The hood of a small lamp is sewn from four panels, and this is the broad one. A hood takes two, a stand has two hoods, so we need 20 a year.

The finished hood is a tapered box, 72 mm deep. Outside, its neck is 77 × 40.4 mm and its mouth 91 × 74.5 mm. The broad panels form the long walls. The two narrow end panels are flat, 1 mm thick, and are sewn to this part at the hood's four corners. An elastic cuff is sewn on at the neck, a diffuser and a binding band at the mouth.

No light may leak through the walls or the corners. The lamp inside is warm, about 60 °C. The hood weighs on a friction joint, so it should be light, and it may be squashed by hand without harm.

A hood that can be squashed and still blocks light points to coated black cloth, 1 mm thick. It is laser-cut flat, and its seam allowances are then folded over a warm form so that they stay put for sewing. The coating must be polyurethane, never PVC, which gives off hydrogen chloride under the laser.

The broad wall leans out by atan(17.05/72) = 13.3°, so the panel's height in the flat is 72/cos 13.3° = 74 mm. Its flat part is 73.1 mm wide at the neck and 87.1 mm at the mouth. That is about 4 mm less than the hood's outside, which leaves room for the folds at both corners.

Each slanting edge carries a 6 mm allowance that laps over the end panel. The lap gives the stitches two layers and closes the corner to light. Because both walls lean, the fold is 88.7° and not a right angle. The allowances taper at each end, from full length at the fold to 3 mm short at the free edge, so that no corner sticks out at the neck or mouth. The neck and mouth seams still cross them, and are sewn through that extra layer.

The model, in FreeCAD:

```python
"""Softbox side."""

import math
import FreeCAD as App
import Part
from FreeCAD import Vector

CLOTH_T = 1
SEAM_ALLOWANCE = 6
HOOD_H, HOOD_NECK, HOOD_MOUTH = 72, (77, 40.4), (91, 74.5)  # length, width
END_FLARE, SIDE_FLARE = [math.degrees(math.atan2((mouth - neck) / 2, HOOD_H)) for neck, mouth in zip(HOOD_NECK, HOOD_MOUTH)]
FRONT = Vector(0, -1, 0)
UP = Vector(0, 0, 1)


def polygon_face(*points):
    points = [Vector(*p) for p in points]
    return Part.Face(Part.makePolygon(points + points[:1]))


def beyond_bend(root, angle, thickness, radius):
    """The frame of a flange: x runs on from the bend, z = 0 is its outer face."""
    turn = App.Placement(Vector(0, 0, radius + thickness), App.Rotation(Vector(0, 1, 0), -angle))
    return root * turn * App.Placement(Vector(0, 0, -radius - thickness), App.Rotation())


def hood_panel(neck, mouth, flare):
    """A panel in the flat: y runs from the neck down to the mouth."""
    slope = HOOD_H / math.cos(math.radians(flare))
    return polygon_face((-neck / 2, 0), (neck / 2, 0), (mouth / 2, slope), (-mouth / 2, slope))


def softbox_side_sheet():
    """A broad panel, whose seam allowances fold over the end panels."""
    fold = math.acos(math.sin(math.radians(SIDE_FLARE)) * math.sin(math.radians(END_FLARE)))
    spread, slope = (HOOD_MOUTH[0] - HOOD_NECK[0]) / 2, HOOD_H / math.cos(math.radians(SIDE_FLARE))
    seam, skew = math.hypot(spread, slope), math.degrees(math.atan2(spread, slope))
    neck = HOOD_NECK[0] - 4 * CLOTH_T * math.tan(fold / 2) * seam / slope
    allowance = polygon_face(
        (0, -seam / 2),
        (SEAM_ALLOWANCE, (SEAM_ALLOWANCE - seam) / 2),
        (SEAM_ALLOWANCE, (seam - SEAM_ALLOWANCE) / 2),
        (0, seam / 2),
    )
    folds = []
    for side, turn in ((1, -skew), (-1, 180 + skew)):
        root = App.Placement(Vector(side * (neck + spread) / 2, slope / 2, 0), App.Rotation(UP, turn))
        folds.append((root, seam, math.degrees(fold), allowance))
    return hood_panel(neck, neck + 2 * spread, SIDE_FLARE), folds, CLOTH_T, CLOTH_T


base, flanges, thickness, radius = softbox_side_sheet()

piece = base.extrude(UP * thickness)
parts = []
for root, width, angle, outline in flanges:
    section = polygon_face((0, -width / 2, 0), (0, width / 2, 0), (0, width / 2, thickness), (0, -width / 2, thickness))
    bend = section.revolve(Vector(0, 0, radius + thickness), FRONT, angle)
    parts.append(bend.transformed(root.toMatrix()))
    leg = beyond_bend(root, angle, thickness, radius)
    parts.append(outline.extrude(UP * thickness).transformed(leg.toMatrix()))

result = piece.multiFuse(parts).removeSplitter()
Part.show(result)
```
